One part at the tail of a small quadcopter holds both the battery plug and the foot of the video aerial. Datum: the rear post's axis on the lower plate, x to the left, y aft, z up, in mm.

- Post: 3.5 diameter, 15 high up to the upper plate.
- Battery plug: centred at x = 6.4, z = 4.35, with its mouth at y = 3.1 facing aft. It is 3.4 wide, 5 high and 11.4 long; the last 5.4 at the mouth is a shroud 4.4 wide and 5.9 high. Plugging in the cell pushes it forward.
- Aerial: soft stub, 3.4 diameter, leaning 40 degrees aft, with its lower end at (0, -9.4, 12.2). It enters from above, cable first, through a slot in the upper plate that is 3 wide there.
- Stay below z = 9 under a propeller disc of 40 diameter at (29.15, -9.5), and aft of y = -12.
- 3,000 a year.

Everything here is held by squeeze, so the part is TPU and each seat is 0.3 mm smaller than what it grips. A sleeve of 6.2 mm diameter and 8.7 mm height sits on the post.

Beside it a stepped tunnel takes the plug from behind. The shroud stops on a shoulder backed by 1 mm of wall, which carries the push when the cell is plugged in. When it is unplugged, only the grip and the leads hold the plug. The block's top, at 8.7 mm, stays below the propeller.

Ahead of the post a 5 mm wide socket rises to the upper plate, which backs it. Its 3.1 mm bore leans with the aerial and is open below for the cable. It grips about 3.6 mm of the stub, with 0.95 mm of wall at each side.

The mould parts at half height round the block and the sleeve. At the socket the parting climbs along the sloping underside to the nose at z = 13.8, because a flat one would lock the socket in the upper half. A slide forms the tunnel. The leaning bore suits neither direction, so it is drilled afterwards in a jig.

CAD program (CadQuery, mm):

```python
"""Plug holder."""

import math
import cadquery as cq

TOP_T = 1
POST_D = 3.5
POST_H = 15
POST_REAR = 31.5
PH_BODY = (3.4, 11.4, 5)
PH_X = 6.4
PH_SHROUD = (4.4, 5.4, 5.9)  # it bears on a shoulder in the holder when the cell is plugged in
HOLDER_H, HOLDER_OUT, HOLDER_L, HOLDER_CHAMFER, HOLDER_R = 8.7, 10.2, 6.4, 1.5, 3.1
SOFT_GRIP = 0.3  # by which each seat in TPU is smaller than what it holds
ANTENNA_Y, ANTENNA_RISE, ANTENNA_LEAN = 26.6, 1.6, 40  # on the centre line; the soft antenna leans as it is bent
STUB_D, STUB_L = 3.4, 7
MAST_SOCKET_W, MAST_SOCKET_BACK, MAST_SOCKET_ROOT = 5, -4, -2.2


def polar(radius, angle):
    return radius * math.cos(math.radians(angle)), radius * math.sin(math.radians(angle))


def mast_plane():
    """The video antenna's frame in the plug holder: z runs up the antenna."""
    return cq.Plane(origin=(0, ANTENNA_Y - POST_REAR, POST_H + TOP_T + ANTENNA_RISE), xDir=(1, 0, 0), normal=(0, *polar(1, 90 - ANTENNA_LEAN)))


def mast_socket():
    """Side outline of the antenna's socket, from the nose round to the root: y, z. Its top lies against the top plate."""
    nose, slope = mast_plane().toWorldCoords((0, -MAST_SOCKET_W / 2, -STUB_L)), math.tan(math.radians(ANTENNA_LEAN))
    return [(nose.y, nose.z), (nose.y + (POST_H - nose.z) * slope, POST_H), (MAST_SOCKET_BACK, POST_H), (MAST_SOCKET_ROOT, HOLDER_H),
            (MAST_SOCKET_ROOT, nose.z - (MAST_SOCKET_ROOT - nose.y) * slope)]


def holder_blank():
    """A sleeve on the rear post, with a stepped tunnel beside it that grips the battery plug, and a socket ahead of it for the video antenna."""
    holder = (
        cq.Workplane("XZ", origin=(0, HOLDER_R, 0))
        .rect(HOLDER_OUT, HOLDER_H, centered=False)
        .extrude(HOLDER_L)
        .edges("|Y and >X")
        .chamfer(HOLDER_CHAMFER)
    )
    for width, length, height in (PH_BODY, PH_SHROUD):
        seat = cq.Workplane("XY").box(width - SOFT_GRIP, length, height - SOFT_GRIP)
        holder = holder.cut(seat.translate((PH_X, HOLDER_R - length / 2, HOLDER_H / 2)))
    sleeve = cq.Workplane("XY").circle(HOLDER_R).extrude(HOLDER_H)
    socket = cq.Workplane("YZ").polyline(mast_socket()).close().extrude(MAST_SOCKET_W / 2, both=True)
    post = cq.Workplane("XY").circle((POST_D - SOFT_GRIP) / 2).extrude(POST_H)
    return holder.union(sleeve).union(socket).cut(post)


blank = holder_blank()
result = blank.copyWorkplane(cq.Workplane(mast_plane())).hole(STUB_D - SOFT_GRIP)
```
